Base plate of a robot's nodding head, 0.75 kg in all. Datum: nodding axis, y backward; the plate's underside lies at z = 15. 40 a year, in a closed globe.

- M3 screws pass through to eye posts at (±80, −74) and (0, −90), pillars at (±62, 44) and bearing lugs at (±29, ±6.5).
- M3 screws end in the plate from a circuit board at (±59, 19) and (±59, 67), a tilt motor at (±22, 34) and a switch at (24.5, −20) and (32, −20).
- The motor's 4 mm spindle passes at (0, 34) and pushes with 30 N.
- A servo swings down through the plate within x ±7, y −83 to −49; its lead leaves behind it.
- A cable passes at the middle, and a driver must reach screws at (0, ±16.5) below.
- End stops meet the underside at (14, −23), 8 mm across, and at x 4.5 to 10.5 from y = 44 back.

Everything here is holes and windows in one plane, so it is a laser-cut aluminium plate, tapped afterwards and tumbled. At 3 mm it gives an M3 thread six turns. Strength asks less: 30 N at 34 mm is 1 N m, a few MPa across the plate.

The outline is 170 mm wide at the eye posts and narrows to 136 mm behind them. A window of 20 x 48 mm lets the servo and its lead swing through. A slot of 48 x 24 mm passes the cable and the driver. The spindle's window ends at y = 42, so that the plate behind it is whole where the rear stop lands; the metal at the front stop is kept too.

Two more windows of 40 x 56 mm take out about 35 g ahead of the axis, which the tilt motor would otherwise have to lift.

CAD program (build123d, mm):

```python
"""Head plate; z = 0 is its underside, 15 above the nodding axis."""

from build123d import *

SIDES = (1, -1)
CLEAR = {2: 2.4, 3: 3.4, 4: 4.5, 5: 5.5, 6: 6.6, 8: 9}  # ISO 273, medium


def pairs(*points):
    """Each point and its twin on the other side."""
    return [(side * x, y) for x, y in points for side in SIDES]


GLOBE_Z = 1350
CHEEK_X = 19
CHEEK_T = 6
LUG_X = CHEEK_X + CHEEK_T + 1
LUG_SCREWS = (-6.5, 6.5)
SPINDLE_Y = 34
TILT_STOP = (14, -23)
TILT_SWITCH = ((TILT_STOP[0] + 9, -20), (26, 11, 3), [(1.5, 0), (9, 0)])  # it feels the stop's magnet through the head plate
TILT_MOTOR_SCREWS = pairs((22, 0))
HEAD_T = 3
HEAD_PILLARS = pairs((62, 44))
HEAD_BOARD = (128, 58)
HEAD_BOARD_Y = 43
HEAD_BOARD_SCREWS = pairs((59, 19), (59, 67))
EYE_X = 44
EYE_Y = -82
UPRIGHT_X = 80
UPRIGHT_OFF = 8
UPRIGHTS = [*pairs((UPRIGHT_X, EYE_Y + UPRIGHT_OFF)), (0, EYE_Y - UPRIGHT_OFF)]


def through(points, d):
    with Locations(*points):
        Cylinder(d / 2, 2 * GLOBE_Z, mode=Mode.SUBTRACT)


def both_ways(*half):
    """A whole line from its +x half."""
    return [*((-x, z) for x, z in half[::-1]), *half]


def moved(points, by):
    return [(x + by[0], y + by[1]) for x, y in points]


def lugs(unit):
    return moved(unit[2], unit[0])


def lug_screws():
    return pairs(*((LUG_X + CHEEK_T / 2, y) for y in LUG_SCREWS))


back = HEAD_BOARD_Y + HEAD_BOARD[1] / 2
with BuildPart() as plate:
    with BuildSketch() as outline:
        Polygon(*both_ways((20, EYE_Y - 15), (UPRIGHT_X + 5, EYE_Y - 1), (UPRIGHT_X + 5, EYE_Y + 18), (68, EYE_Y + 36), (68, back)), align=None)
        fillet(outline.vertices(), 5)
        with Locations((0, EYE_Y + 21)):  # the eye pan servo swings in this window
            RectangleRounded(20, 48, 3, mode=Mode.SUBTRACT)
        with Locations(*pairs((EYE_X - 2, EYE_Y + 27))):
            RectangleRounded(40, 56, 8, mode=Mode.SUBTRACT)
        with Locations((4, SPINDLE_Y - 1)):  # for the spindle; the plate behind it lands on the rear stop
            RectangleRounded(20, 18, 4, mode=Mode.SUBTRACT)
        with Locations((0, -5)):  # for the cable, and the driver to the screws below
            SlotOverall(48, 24, rotation=90, mode=Mode.SUBTRACT)
    extrude(amount=HEAD_T)
    through(UPRIGHTS + HEAD_PILLARS + lug_screws(), CLEAR[3])
    through(HEAD_BOARD_SCREWS + moved(TILT_MOTOR_SCREWS, (0, SPINDLE_Y)) + lugs(TILT_SWITCH), 3)

result = plate.part
```
